The pedal that lowers a lift table has to come off its shaft for transport. This part is the joint. The shaft is 20 mm round and ends in a 15 mm square, 30 mm long, with a 5 mm spring pin across it, 17 mm from the square's inner end. The round is too small for the square's full corners, so each flat is only 13.2 mm wide. An 18 mm steel rod, the pedal itself, continues outward from the joint, and a stop plate is fixed to the joint's inner end. A foot may press with 500 N, 240 mm from the shaft's axis and 150 mm outboard of the square's inner end. The table stands on damp floors, and 1,500 are built each year.

The foot's torque is 500 N × 240 mm = 120 Nm. A 5 mm pin should not carry that, so the square does. Spread along its 30 mm, the torque presses the 13.2 mm flats with about 69 MPa at their ends, and the foot's overhang adds about 35. The pin only keeps the pedal on, and its hole is 5.5 mm, so that it stays out of the load.

I start from 20 × 20 × 3 mm box tube in S355. Its 14 mm bore needs only 0.6 mm a side to be broached to 15.2 mm, which leaves 0.2 mm of play, walls of 2.4 mm and about 1.7 mm at the corners. Solid bar would first have to be drilled.

The socket is 34 mm long, 4 mm more than the square, so the shaft's end never touches the rod welded on outside. The bore is masked when the pedal is powder coated. That leaves it bare, and on a damp floor it would rust to the square and hold the pedal fast, so bore and square are greased each time the pedal goes on.

CAD program (CadQuery, mm):

```python
"""Release socket. x runs along the shaft from the socket's middle, 17 mm from the square's inner end."""

import cadquery as cq

SQUARE_PLAY = 0.2
RELEASE_PEDAL = dict(socket=dict(w=20, h=20, r=4), grip=34, square=15)


def socket_bore(pedal):
    side = pedal["square"] + SQUARE_PLAY
    return cq.Workplane("YZ").rect(side, side).extrude(pedal["grip"] / 2 + 1, both=True)


def socket_hole(pedal):
    """The pin is loose in it, so that the square takes the torque."""
    return cq.Workplane("XY").circle(5.5 / 2).extrude(pedal["socket"]["h"] / 2 + 1, both=True)


pedal = RELEASE_PEDAL

piece = (
    cq.Workplane("YZ")
    .rect(pedal["socket"]["w"], pedal["socket"]["h"])
    .extrude(pedal["grip"] / 2, both=True)
    .edges("|X")
    .fillet(pedal["socket"]["r"])
    .cut(socket_bore(pedal))
)

result = piece.cut(socket_hole(pedal))
```
